- Common earth point of a two-car charging post: the feed's earth arrives here and seven bonds leave.
- Datum: the bar's centre; x along it.
- It is held by two M5 screws at x = ±62, on spacers, in front of a steel plate that it also earths.
- Feed: 16 mm² wire, M6 lug with a palm 13 wide and a washer 14 across.
- Bonds: seven wires of 6 mm², M5 lugs with palms 10 wide and washers 11 across.
- Each lug has its own screw, fitted from the front only. Lugs leave upward or downward.
- Earth fault current: up to 6 kA until the breaker opens.
- Inside a closed, sometimes damp housing.
- 2,000 a year.

I saw the bar from copper flat, 20 × 6, which needs no tool beyond a drill jig. It is tinned, so the contact faces stay sound in damp air.

Nobody can hold a nut behind it, so the lug holes are tapped. Six millimetres of copper gives six turns of M6 or seven of M5. At the M6 hole 14 × 6 = 84 mm² remains, five times the feed's wire, so the bar is never the weak link in a fault.

The eight threads stand 14 mm apart, from x = −49 to +49. The tightest pair is the feed's washer beside a bond's: 7 + 5.5 = 12.5, which leaves 1.5 mm. The feed has one of the two middle places. The fixing holes are 5.5, and the bar is 140 long, so 8 mm of copper lies beyond each hole's centre.

CAD program (OpenSCAD, mm):

```openscad
// Earth bar. x and y count from its centre, z from its back, which lies on the spacers.

$fn = 96;

CLEAR_M5 = 5.5;
EARTH_BAR = [140, 20, 6];
EARTH_PITCH = 124;
LUG_PITCH = 14;
PORTS = [-1, 1];  // the bar's two ends
EARTH_HOLES = [for (i = PORTS) i * EARTH_PITCH / 2];
LUGS = ["lead A", "surge A", "column", "feed", "door", "surge B", "monitor", "lead B"];
EARTH_TAPS = [for (k = [0 : len(LUGS) - 1])
    [-(k - 3.5) * LUG_PITCH, LUGS[k] == "feed" ? 6 : 5]];  // along the bar, as seen from the door
eps = 0.1;

module hole(x, d) {
    translate([x, 0, -eps])
        cylinder(h = EARTH_BAR[2] + 2 * eps, d = d);
}

difference() {
    translate([-EARTH_BAR[0] / 2, -EARTH_BAR[1] / 2, 0])
        cube(EARTH_BAR);
    for (x = EARTH_HOLES)
        hole(x, CLEAR_M5);
    for (tap = EARTH_TAPS)
        hole(tap[0], tap[1]);
}
```
